The gripping head of a sheet loader hangs under a vertical column. Design the head's half of that joint. The datum is the column's axis.

- Above: a flange 340 x 660 x 20 mm with 17.5 mm holes at x = ±145 and y = ±165 and ±295
- M16 x 40 bolts with 3 mm washers come from above.
- Two 12 mm dowels at y = ±280, x = 0 set the head's position; they stay with the head.
- Below: two tubes, 60 mm wide and 120 mm high, run along y, centred at x = ±140. Nobody can reach inside them.
- Load: 12 kN hanging, and 5 kN sideways acting 200 mm below the joint
- The head comes off for repair and must return to the same place.
- 60 a year

With no access below, the plate has to hold the threads. A 40 mm bolt passes washer and flange and leaves 17 mm, so a 20 mm plate gives M16 a full diameter of thread and the bolt stops short of the tube.

The plate is 340 mm wide, which brings its edges flush with the outer sides of the tubes. All eight bolts then sit over a tube, and their pull goes straight down into it rather than bending the plate across the gap.

The bolts are lightly loaded: 12 kN / 8 = 1.5 kN, plus about 0.9 kN from the 1 kN m of side load across 290 mm.

Bolts in clearance holes can't locate the head, so two 12 mm holes are reamed for pressed dowels, 560 mm apart. The plate is laser cut from S235, tapped right through, then welded to the tubes and reamed. The threads can't wait until after welding: the tubes then close the bolt holes from below, and even a bottoming tap leaves the last 3 to 4 mm without full thread, where the bolt stops only 3 mm short of the tube. It could jam there before it clamps the flange. The dowel holes lie between the tubes and stay open to the reamer.

The part in CadQuery (millimetres):

```python
"""Head plate."""

import cadquery as cq

LAND = 10
MOUNT_L = 340
MOUNT_W = 660
MOUNT_T = 20
MOUNT_BOLTS = [(i * 145, j * v) for i in (-1, 1) for j in (-1, 1) for v in (165, 295)]
DOWEL = 12
MOUNT_DOWELS = [(0, -280), (0, 280)]

length = MOUNT_L
width = MOUNT_W
t = MOUNT_T
corner = LAND
drilled = [(MOUNT_BOLTS, 16), (MOUNT_DOWELS, DOWEL)]

piece = cq.Workplane("XY").box(length, width, t).edges("|Z").fillet(corner)
for spots, d in drilled:
    piece = piece.cut(
        cq.Workplane("XY").pushPoints(spots).circle(d / 2).extrude(t, both=True)
    )

result = piece
```
